- Joins a robot finger's fork to the output flange of its joint gear, so that they turn as one.
- Datum: the cheek's inner face, which lies on the flange.
- The cheek's seat for this part is 11.5 mm across, 0.9 mm above the datum and 0.5 below the cheek's outer face, or 2.55 below it at the thumb's root joint, whose cheek is thicker. Cheek and flange can both be cut to suit, the flange down to 1.1 mm.
- The flange is 10.6 mm across, with three M1.2 threads, 1.5 deep, on a 7.6 mm circle at 0, 120 and 240°. The screws are 3 mm long, countersunk, with 2 mm heads.
- Peak torque 1.4 N m, both ways, with constant reversals.
- Its share of the joint's play should stay under 0.4°.
- Twenty joints a hand make 6,000 a year. The outer face is visible and gets touched.

Three M1.2 screws alone shouldn't carry reversing torque, so they only clamp, and a key does the driving. Its three arms lie between the screws, where there is room.

The arms are 1.99 mm wide, with their round ends centred 3.3 mm out. The stub is 1.9 mm long: 0.9 through the cheek and 1 into the flange. At 1.4 N m each arm takes about 200 N at a mean radius of 2.4 mm, or some 120 MPa on the cheek and 150 MPa in the flange. Corners of 1.5 mm radius join the arms.

Play of 0.01 mm at 3.3 mm is 0.17°, and it counts twice, in cheek and flange: 0.35°. Each disc is therefore picked to a push fit.

303 stainless turns cleanly and stays bright where hands touch it. The blank is turned, the star milled on its stub, and the holes drilled in a jig; the disc is then passivated. The head is 11.4 mm across and 0.8 thick, with the screws 0.1 below its face.

The part in FreeCAD (millimetres):

```python
"""Drive disc."""

import math

import FreeCAD as App
import Part
from FreeCAD import Vector

LEAD = 0.3
EDGE = 0.1
M1_2_HEAD, M1_2_FREE = 2, 1.3
CHEEK_IN = 6.75
CHEEK_OUT = 8.15
DISC_D = 11.4
DISC_T = 0.8
DISC_SUNK = 0.5
DISC_CIRCLE = 7.6
STAR_ARM, STAR_W, STAR_R, STAR_IN = 3.3, 2, 1.5, 1  # three arms between the disc's screws carry the joint's torque
STAR_PLAY = 0.01  # each disc is picked to a push fit in its cheek and flange, since this play adds to the joint's backlash
HEAD_SUNK = 0.1


def countersink(head, free, sunk=HEAD_SUNK, deep=5):
    """The room for a countersunk screw whose head's top is at z = 0."""
    neck = free / 2 - head / 2
    cone = Part.makeCone(free / 2, head / 2 + sunk, sunk - neck, Vector(0, 0, neck))
    shank = Part.makeCylinder(free / 2, deep + neck, Vector(0, 0, -deep))
    return cone.fuse(shank).removeSplitter()


def polar(radius, angle):
    return Vector(radius * math.cos(math.radians(angle)), radius * math.sin(math.radians(angle)), 0)


DISC_ANGLES = (0, 120, 240)
DISC_SCREWS = [polar(DISC_CIRCLE / 2, a) for a in DISC_ANGLES]
DISC_X = CHEEK_OUT - DISC_SUNK


def star_drive(play=0):
    half = (STAR_W + play) / 2
    radius = STAR_R - play / 2
    reach = (half + radius) / math.sin(math.radians(60))  # from the axis to the centre of an inner fillet
    edges = []
    for a in DISC_ANGLES:
        # the fillet between two arms
        centre = polar(reach, a)
        start = centre + polar(radius, a + 210)
        end = centre + polar(radius, a + 150)
        edges.append(Part.Arc(start, polar(reach - radius, a), end).toShape())
        # the arm that follows it
        tip = polar(STAR_ARM, a + 60)
        right = tip + polar(half, a - 30)
        left = tip + polar(half, a + 150)
        following = polar(reach, a + 120) + polar(radius, a + 330)
        edges.append(Part.LineSegment(end, right).toShape())
        edges.append(Part.Arc(right, polar(STAR_ARM + half, a + 60), left).toShape())
        edges.append(Part.LineSegment(left, following).toShape())
    return Part.Face(Part.Wire(edges))


STAR_L = DISC_X - CHEEK_IN + STAR_IN


def make_drive_disc():
    """Clamps a fork's cheek to the reducer's flange, and keys the two together.
    z = 0 is the head's underside, 0.9 above the cheek's inner face; the star points down."""
    rim = Part.makeCylinder(DISC_D / 2, DISC_T - 2 * EDGE)
    bevel = Part.makeCone(DISC_D / 2, DISC_D / 2 - 2 * EDGE, 2 * EDGE, Vector(0, 0, DISC_T - 2 * EDGE))

    star = star_drive(-STAR_PLAY).translated(Vector(0, 0, -STAR_L)).extrude(Vector(0, 0, STAR_L))
    star = star.makeChamfer(LEAD, [e for e in star.Edges if e.CenterOfMass.z < -STAR_L + EDGE])

    part = rim.multiFuse([bevel, star]).removeSplitter()
    sink = countersink(M1_2_HEAD, M1_2_FREE)
    for screw in DISC_SCREWS:
        part = part.cut(sink.translated(screw + Vector(0, 0, DISC_T - HEAD_SUNK)))
    return part


result = make_drive_disc()
Part.show(result)
```
